A small funnel catches drips from a solvent tray and must hang in front of a steel roof. We need the bracket between the two. The datum is the centre of the funnel's rim.

The roof is 1 mm sheet. Its underside is 14 mm above the datum and its front edge 32 mm behind. It has two 3.4 mm holes, 43.5 and 50.5 mm behind the datum, for 2.9 × 9.5 tapping screws from above.

The funnel has a round neck, 7 mm in diameter, free from 6 to 9.2 mm below the datum, with a 10 mm shoulder underneath. Its dish reaches 14.5 mm to the rear at the rim. The funnel goes in from the front by hand, and comes out again for cleaning.

The load is a filled hose, under 1 N. Water, alcohols and acetonitrile may drip on it. Quantity: 2,000 a year.

Polypropylene bears these solvents and flexes well, so one moulding can be both bracket and snap.

The front end is a fork 3 mm thick that fits the free neck above the shoulder. Its seat is 7.1 mm wide and its throat 6.2 mm, so the 7 mm neck has to spread it. A 2 mm slit runs back from the seat to let the jaws open, and the mouth flares to guide the neck in.

Behind the fork the arm stays low until it is 16 mm back, clear of the dish, then climbs toward the roof. A thin rib stiffens the climb. A 7 mm wide block at the rear meets the roof. Its two 2.4 mm holes are 11 mm deep, enough for the 8.5 mm of screw below the sheet. The arm is 11 mm wide.

CAD program (CadQuery, mm):

```python
"""Funnel holder."""

from math import radians, tan
import cadquery as cq

DRAFT = 1
FUNNEL = (-35, 412, 181)
FUNNEL_NECK = 7
FORK_Z = (-9.2, -6.2)
HOLDER_W, HOLDER_SCREWS = 11, [(0, -43.5), (0, -50.5)]  # from the funnel
CEILING = 195


def lug(point, w, h, length, r=0):
    """A block standing on point, narrowing upwards by the draft."""
    sketch = cq.Sketch().rect(w, h)
    if r:
        sketch = sketch.vertices().fillet(r).reset()
    return cq.Workplane("XY", origin=point).placeSketch(sketch).extrude(length, taper=DRAFT)


HOLDER_ARM = [(5, FORK_Z[0]), (-16, FORK_Z[0]), (-38, 0), (-56, 0)]  # its underside, (y, z)

t, roof, (front, back) = FORK_Z[1] - FORK_Z[0], CEILING - FUNNEL[2], (HOLDER_ARM[0][0], HOLDER_ARM[-1][0])

holder = (
    cq.Workplane("YZ")
    .polyline(HOLDER_ARM + [(y, z + t) for y, z in HOLDER_ARM[::-1]])
    .close()
    .extrude(HOLDER_W, both=True)
    .intersect(lug((0, (front + back) / 2, FORK_Z[0]), HOLDER_W, front - back, roof, 2))
    .union(lug((0, sum(y for x, y in HOLDER_SCREWS) / 2, t), 7, 15, roof - t, 1.5))
)

rib = (
    cq.Workplane("YZ")
    .polyline([(-17, FORK_Z[1]), (-41, 10), (-41, 2)])
    .close()
    .extrude(2, both=True)
    .intersect(lug((0, -28, FORK_Z[0]), 2.4, 30, 2 * roof))
)
holder = holder.union(rib)

for x, y in HOLDER_SCREWS:
    screw = cq.Solid.makeCone(
        1.2, 1.2 - (roof - t) * tan(radians(0.5)), roof - t, cq.Vector(x, y, roof), cq.Vector(0, 0, -1)
    )
    holder = holder.cut(cq.Workplane(obj=screw))

# the fork snaps over the funnel's neck
fork = cq.Workplane("XY", origin=(0, 0, FORK_Z[0]))
throat = [(1, -12), (1, -2), (FUNNEL_NECK / 2 - 0.4, 0), (FUNNEL_NECK / 2 - 0.4, 2.2), (4.2, front)]
holder = holder.cut(fork.circle((FUNNEL_NECK + 0.1) / 2).extrude(t))
holder = holder.cut(fork.polyline(throat + [(-x, y) for x, y in throat[::-1]]).close().extrude(t))

result = holder
```
